The moving end of a cable chain hangs under a 5 mm plate on a robot carriage. It can't be screwed straight to the plate: a fixed shelf beside it has its underside 18 below the plate's, and the chain's upper run has to pass under that shelf. Design the piece between plate and chain.

From the plate's underside and the chain's centre line: the plate has five countersunk M6 holes in one row across the chain, 27 apart, with the middle one on the centre line. The chain's end bracket takes two M6 screws from below, 40.5 to each side, in the same row. The chain's top edge is 2 below the bracket's seat. Up to 0.9 m of chain and cable, about 30 N, can stand out free from the end, so the joint sees about 13 N m. The window in the shelf is 128 wide. We make 120 tracks a year.

The chain has to drop far enough to clear the shelf. A bar 25 high puts its top edge 27 below the plate, 9 under the shelf. A plain S235 block is enough: bright bar, sawn to 124 and tapped in a jig. At that length it passes the 128 window with 2 at each end.

Five M6 threads enter from above and two from below. Each is drilled 15 deep, so in a 25 high bar the two sets overlap in height. They can do so because each lower hole lies midway between two upper ones, 13.5 from both.

The bar is 20 wide, with the screws in its middle. The 13 N m tips it over an edge 10 away and pulls with 1.3 kN: 260 N on each upper screw and 650 N on each lower one, small loads for M6.

The model, in CadQuery:

```python
"""Chain bar. Packs the chain's moving end down from the plate, so that the upper run clears the shelf.
z = 0 is its lower face, where the chain's bracket seats; the plate's underside is at z = 25. x = 0 is the chain's centre line."""

import cadquery as cq

CHAIN_BAR_W, CHAIN_BAR_L, CHAIN_BAR_H, CHAIN_BAR_PITCH = 124, 20, 25, 27
CHAIN_SCREW_X = 40.5
M6, M6_PITCH = 6, 1
THREAD_DEPTH = 13
TAP_DRILL = M6 - M6_PITCH
DRILL_DEPTH = THREAD_DEPTH + 2 * M6_PITCH

MOVING_END_SCREWS = [(-CHAIN_SCREW_X, 0), (CHAIN_SCREW_X, 0)]
CHAIN_BAR_SCREWS = [(CHAIN_BAR_PITCH * i, 0) for i in range(-2, 3)]

result = (
    cq.Workplane("XY")
    .box(CHAIN_BAR_W, CHAIN_BAR_L, CHAIN_BAR_H, centered=(True, True, False))
    .faces(">Z")
    .workplane(origin=(0, 0, CHAIN_BAR_H))
    .pushPoints(CHAIN_BAR_SCREWS)
    .cboreHole(TAP_DRILL, M6, THREAD_DEPTH, DRILL_DEPTH)
    .faces("<Z")
    .workplane(origin=(0, 0, 0))
    .pushPoints(MOVING_END_SCREWS)
    .cboreHole(TAP_DRILL, M6, THREAD_DEPTH, DRILL_DEPTH)
)
```
